A small motor's speed is read by two slotted light barriers, and this part interrupts their light. It must give each barrier two equal light and dark periods per turn, at up to 9,600 rpm.

It goes on the motor's rear shaft, 1.97 mm in diameter. Measure from the rear face of a 3.2 mm ring on that shaft; the shaft runs on for 13 mm. The barriers' slots are 3 mm wide, centred 6 mm behind the ring's face. They stand 3.2 mm either side of the centre line, reach in to 6.6 mm from the axis, and their slots end 10.5 mm from it. Up to 1 mm behind the ring's face, soldered motor tags come within 5.6 mm of the axis. The part must sit at the right depth without a gauge. Quantity: 4,000 a year.

Two opposite blades, each a quarter turn wide, give equal light and dark twice a turn and balance each other at 9,600 rpm. The barriers stand about 45 degrees apart seen from the shaft, a quarter of the blades' period, so the two signals also show direction.

The blades are 1 mm thick and 9.5 mm in radius. That leaves 1 mm on each side in the slot and 1 mm at its end. A hub, 6.5 mm long with the blades' thickness, runs forward from them. Pressed on until it meets the ring, it puts them in the middle of the slots. At 4.5 mm across, it passes inside the motor tags.

Black acetal is moulded, as natural acetal this thin lets infrared light through, with the hub tapered by 1 degree for release. A moulded bore would not hold the fit, so it is reamed to 1.95 mm, 0.02 mm tight on the shaft. A small countersink leads the shaft in.

The part in FreeCAD (millimetres):

```python
"""Encoder vane. Two blades of a quarter turn each: two pulses a turn.

The blades' rear face is z = 0, and the hub's end at z = 6.5 meets the ring's rear face.
VANE_Z and the END values count from the front face of the motor's gearhead, 52.5 ahead of the ring's rear face.
"""

import math

import FreeCAD as App
import Part
from FreeCAD import Vector

EDGE = 0.3
FACE_T, RING_L, ADAPTER_T, CAN_L, LID_T = 3, 15, 2, 29, 2
RING_END = -FACE_T - RING_L
CAN_FRONT = RING_END - ADAPTER_T
CAN_END = CAN_FRONT - CAN_L
MOTOR_END = CAN_END - LID_T
ROTOR_RING_END = MOTOR_END - 1.5
DRAFT = 1
VANE_Z, VANE_R, VANE_T, VANE_HUB_D, VANE_BORE = -58.5, 9.5, 1, 4.5, 1.95  # reamed, and 0.02 tight on the rotor's shaft
VANE_HUB_L = ROTOR_RING_END - VANE_Z + VANE_T / 2  # pressed on until the hub meets the rotor's ring

Z = Vector(0, 0, 1)

blade = Part.makeCylinder(VANE_R, VANE_T, Vector(0, 0, 0), Z, 90)
blades = [blade.rotated(Vector(0, 0, 0), Z, angle) for angle in (-45, 135)]

hub_r = VANE_HUB_D / 2
hub_l = VANE_HUB_L - VANE_T
hub_root = Part.makeCylinder(hub_r, VANE_T)
hub = Part.makeCone(hub_r, hub_r - hub_l * math.tan(math.radians(DRAFT)), hub_l, Vector(0, 0, VANE_T))
vane = hub_root.multiFuse(blades + [hub]).removeSplitter()

sink_r = VANE_BORE / 2 + EDGE
sink_l = sink_r / math.tan(math.radians(60 / 2))
vane = vane.cut(Part.makeCylinder(VANE_BORE / 2, VANE_HUB_L))
vane = vane.cut(Part.makeCone(0, sink_r, sink_l, Vector(0, 0, VANE_HUB_L - sink_l)))

result = vane
Part.show(result)
```
